Hold down a 3 kg battery pack in a robot that may hit its end stop. The pack stands on a flat floor: 180 mm across the robot, 90 mm along the travel, 130 mm high. The datum is the floor's top face under the pack's middle. The floor is that of a tray, whose lips stand 1.5 mm before and behind the pack, 14.5 mm high, and keep its foot from sliding along the travel.

On the pack lie two foam pads, 3 mm thick, 15 × 40 mm, centred 40 mm to each side. They should be squeezed by a third. The pack's plug stands on its top, and begins 28 mm from the middle along the travel.

Fixing points for M4 screws are 104 mm to each side across, and 14 mm before and behind, at floor height. Frame posts leave 120 mm to each side; there are 150 mm of height.

In a hit the pack is thrown along the travel with 260 N at half its height, and tries to tip over its lower edge. 100 a year, in a dry housing.

Tipping sets the load. The hit gives 260 × 65 = 16.9 N m about the pack's lower edge, and its weight holds 1.3. Taken at the pack's middle, 45 mm from that edge, the strap must pull with about 345 N, or 173 N in each leg.

A hat of 1.5 mm 5052 sheet does it, laser-cut with four bends, the feet first. It is 48 mm wide, which leaves 4 mm to the plug. The thin top gives until the pack has risen 2 mm and bears close beside the legs. The weak section is then the foot at its screw holes: 173 × 12.25 / 14.25 = 149 MPa, against a yield of about 190.

Inside, it is 182 mm wide, 1 mm clear of the pack at each end. It is 132 mm high, so the 3 mm pads are squeezed to 2 mm. Four bends scatter the feet's position, so the holes are 5 mm, half a millimetre over the usual clearance for M4.

CAD program (OpenSCAD, mm):

```openscad
// Battery strap. A hat over the battery, on the tray; it squeezes two foam pads by a third.

$fn = 96;
eps = 0.01;

SKIN = 1.5;
BATTERY = [180, 90, 130];
STRAP_SCREW = [104, 14];
STRAP_H = BATTERY[2] + 2;
CLEAR = 4.5;  // M4

half = BATTERY[0] / 2 + 2.5;
top = STRAP_H;
foot = STRAP_SCREW[0] + 8;
width = 2 * STRAP_SCREW[1] + 20;

inside = SKIN;           // bend radii of the sheet
outside = inside + SKIN;

function arc(centre, r, from, to, steps = $fn / 4) =
    [for (i = [0 : steps]) let (a = from + (to - from) * i / steps) centre + r * [cos(a), sin(a)]];

function reversed(points) = [for (i = [len(points) - 1 : -1 : 0]) points[i]];

// One face of the sheet, from the left foot over the top to the right foot.
function face(foot_r, top_r) =
    let (
        foot_x = half + inside,
        top_x = half - outside,
        top_z = top - inside
    )
    concat(
        arc([-foot_x, outside], foot_r, -90, 0),
        arc([-top_x, top_z], top_r, 180, 90),
        arc([top_x, top_z], top_r, 90, 0),
        arc([foot_x, outside], foot_r, 180, 270)
    );

// A bracket of one width along y, bent from sheet.
module strip() {
    rotate([90, 0, 0])
        linear_extrude(width, center = true)
            polygon(concat(
                [[-foot, SKIN]],
                face(inside, outside),
                [[foot, SKIN], [foot, 0]],
                reversed(face(outside, inside)),
                [[-foot, 0]]
            ));
}

difference() {
    strip();
    for (x = [-1, 1] * STRAP_SCREW[0], y = [-1, 1] * STRAP_SCREW[1])
        translate([x, y, -eps])
            cylinder(d = CLEAR + 0.5, h = SKIN + 2 * eps);
}
```
